To change the vanes of a dry vacuum pump, a mechanic takes off this part. In service it closes the chamber and leads the air in and out. Datum: bore centre; angles run counterclockwise from the exhaust side (+x), seen from outside, as the rotor turns.

- Iron cylinder: 110 mm bore; M6 threads at radius 66, at 0, 60, 120, 180, 246 and 300°; 13 mm air passages at x ±45, y 49.
- Rotor: 98.9 mm, axis 5.5 above the datum, 0.12 from this part. The ends of its seven graphite vanes rub here.
- Filter box outside: M5 screws at radius 86, at 45, 135, 215 and 315°, reaching 10.8 in. Its wall at x = 21 parts suction from exhaust. Clean air arrives at x −38, y −22.
- 16 m³/h; 85 kPa of vacuum; 80 K above the room.
- 4,000 pieces yearly.

Vane ends slide on this face without oil, and a 0.12 mm gap has to hold when hot. Cast iron wears well against graphite and expands with the cylinder. The plate is sand cast, 12 mm thick, then milled, drilled and ground on the chamber face.

Two grooves, 14 mm wide and 7 deep, time the air. The inlet groove is open from 118 to 244°. A cell is about 56° wide at the bottom, so when it is cut off at 244° it stands centred near 270°, where it is largest. The outlet groove is open from 8 to 62°. From there over the top to the inlet is 56°, more than a cell's 46° there, so a vane always stands between them.

A 13 mm hole joins each groove to the box, and two more continue the cylinder's passages. At least 4 mm of ground face is left between groove and passage.

Four ears carry the box's threads outside the 160 mm disc, so the box comes off without loosening the plate.

The part in CadQuery (millimetres):

```python
"""End plate."""

from math import asin, atan2, cos, degrees, hypot, radians, sin, sqrt
import cadquery as cq

SIDES = (-1, 1)
M5 = (5, 0.8, 4.2)
PORT_Y = 45
FLANGE_D = 160
CAST_DRAFT = 1.2
BOLT_R = 66
BOLT_ANGLES, EAR_ANGLES = (0, 60, 120, 180, 246, 300), (45, 135, 215, 315)  # one of each is off pitch: plate, gasket and box fit one way only
PASSAGE_D = 13
PASSAGE_UP = 49
PLATE_T, SLOT_R, PORT_SLOT_W, PORT_SLOT_DEPTH = 12, 49, 14, 7
INLET_ARC, OUTLET_ARC, INLET_AT, OUTLET_AT = (126, 236), (16, 54), 210, 22
EAR_R = 86
EAR_D = 16
EAR_FILLET = 4
CARTRIDGE_R = 44


def polar(r, angle):
    return r * cos(radians(angle)), r * sin(radians(angle))


def turned(x, y, angle):
    """The point (x, y), turned about the origin."""
    return polar(hypot(x, y), angle + degrees(atan2(y, x)))


PLATE_BOLTS = [polar(BOLT_R, a) for a in BOLT_ANGLES]
EARS = [polar(EAR_R, a) for a in EAR_ANGLES]
PASSAGES = [(s * PORT_Y, PASSAGE_UP) for s in SIDES]
CARTRIDGE = polar(CARTRIDGE_R, INLET_AT)
SLOT_HOLES = [CARTRIDGE, polar(SLOT_R, OUTLET_AT)]


def eared(r):
    """A disc with the four ears of the filter box's screws."""
    half = EAR_D / 2
    # the fillets touch the disc at +-spread from the ear's axis, and its sides at x = root
    spread = degrees(asin((half + EAR_FILLET) / (r + EAR_FILLET)))
    root = sqrt((r + EAR_FILLET) ** 2 - (half + EAR_FILLET) ** 2)
    first = polar(r, EAR_ANGLES[0] - spread)
    outline = cq.Workplane("XY").moveTo(*first)
    for i, a in enumerate(EAR_ANGLES):
        if i:
            outline = outline.radiusArc(polar(r, a - spread), -r)
        outline = (
            outline.radiusArc(turned(root, -half, a), EAR_FILLET)
            .lineTo(*turned(EAR_R, -half, a))
            .threePointArc(polar(EAR_R + half, a), turned(EAR_R, half, a))
            .lineTo(*turned(root, half, a))
            .radiusArc(polar(r, a + spread), EAR_FILLET)
        )
    return outline.radiusArc(first, -r).close()


plate = eared(FLANGE_D / 2).extrude(PLATE_T, taper=CAST_DRAFT)

slots = cq.Workplane("XY")
inner, outer = SLOT_R - PORT_SLOT_W / 2, SLOT_R + PORT_SLOT_W / 2
for start, end in (INLET_ARC, OUTLET_ARC):
    middle = (start + end) / 2
    slots = (
        slots.moveTo(*polar(outer, start))
        .threePointArc(polar(outer, middle), polar(outer, end))
        .threePointArc(turned(SLOT_R, PORT_SLOT_W / 2, end), polar(inner, end))
        .threePointArc(polar(inner, middle), polar(inner, start))
        .threePointArc(turned(SLOT_R, -PORT_SLOT_W / 2, start), polar(outer, start))
        .close()
    )
plate = plate.cut(slots.extrude(PORT_SLOT_DEPTH))

for places, d in ((PASSAGES + SLOT_HOLES, PASSAGE_D), (PLATE_BOLTS, 6.6), (EARS, M5[0])):
    plate = plate.faces(">Z").workplane(origin=(0, 0, PLATE_T)).pushPoints(places).hole(d)

result = plate
```
